Five leads drop from a swivelling connector into a servo motor. When a fitter turns the connector, up to 162.5° either way, the twist must stay in the slack above and not reach the joints below. This piece holds the leads at the boundary.

- Seat: a round recess 20 mm across and 2.5 mm deep, with a 15 mm hole through its floor.
- Above it the connector's fixed base is screwed down; its opening is 18.9 mm wide at the underside, and the leads come down through a 13 mm passage. The passage runs through a sleeve that turns with the connector; its flared foot, 15.4 to 18.6 mm across, ends 0.1 mm above the recess's rim.
- Leads: four of 1.5 mm and one of 2.2 mm, threaded from below and drawn taut.
- Warm, dry air; the lead jackets must not be cut.
- Fitted by hand, without glue.
- Quantity: 20,000 a year.

A soft bung can hold both itself and the leads by squeeze alone, so I mould it in silicone, which stays elastic when warm.

It is 2.2 mm thick, 0.3 mm less than the depth of the recess. It widens from about 20 mm above the lower chamfer to 21 mm at the top, so it starts easily by hand and tightens as it goes in. The connector's base then overlaps its edge.

The missing 0.3 mm keeps it clear of the turning sleeve. Rubber keeps its volume: at the full 2.5 mm, the bung's outline would hold about 820 mm³ and the recess 785 mm³, so once pressed in it would stand about 35 / 314 = 0.11 mm proud, and the sleeve's foot, 0.1 mm up, would rub on it and could drag it round. At 2.2 mm the outline holds about 720 mm³; squeezed, it is 720 / 314 = 2.3 mm high and leaves 0.3 mm under the foot.

Each lead has a hole of its own, 0.1 mm under size: four of 1.4 mm and one of 2.1 mm. A shared hole would let the leads turn round each other and pass the twist on. The four small holes lie on a 7.2 mm circle and the larger one 2.5 mm from the centre, all well inside the 13 mm passage. Above the chamfers, at least 1.6 mm of rubber stays between neighbouring small holes.

Chamfers of 0.4 mm on the underside lead the bung into its recess and the leads into their holes.

The part in OpenSCAD (millimetres):

```openscad
// Grommet. A tapered bung, pressed into the pad under the base. It grips each lead in a hole of its own, so that twist and slack stay above it.

$fn = 96;
eps = 0.01;

LEAD_IN = 0.4;
POWER_LEAD_D = 1.5;
DATA_CABLE_D = 2.2;

// the recess is 2.5 deep: squeezed, the bung stays clear of the turning sleeve
GROMMET_D = 20;
GROMMET_T = 2.2;
GROMMET_SQUEEZE = 0.5;
GROMMET_GRIP = 0.1;

GROMMET_CIRCLE = 7.2;
GROMMET_ANGLES = [210, 260, 310, 0];  // U, V, W, earth
GROMMET_DATA = [0, 2.5];              // the data cable

function polar(r, angle) = [r * cos(angle), r * sin(angle)];

GROMMET_LEADS = [for (angle = GROMMET_ANGLES) polar(GROMMET_CIRCLE / 2, angle)];

// The tapered body, its lower rim chamfered by LEAD_IN along both faces.
module bung() {
    side = [GROMMET_SQUEEZE, GROMMET_T];
    rim = [GROMMET_D / 2, 0];
    rotate_extrude()
        polygon([
            [0, 0],
            rim - [LEAD_IN, 0],
            rim + LEAD_IN * side / norm(side),
            rim + side,
            [0, GROMMET_T]
        ]);
}

// A through hole for a lead of diameter d, chamfered at the bottom.
module lead_hole(d) {
    r = (d - GROMMET_GRIP) / 2;
    translate([0, 0, -eps]) {
        cylinder(r = r, h = GROMMET_T + 2 * eps);
        cylinder(r1 = r + LEAD_IN + eps, r2 = r, h = LEAD_IN + eps);
    }
}

difference() {
    bung();
    for (place = GROMMET_LEADS)
        translate(place) lead_hole(POWER_LEAD_D);
    translate(GROMMET_DATA) lead_hole(DATA_CABLE_D);
}
```
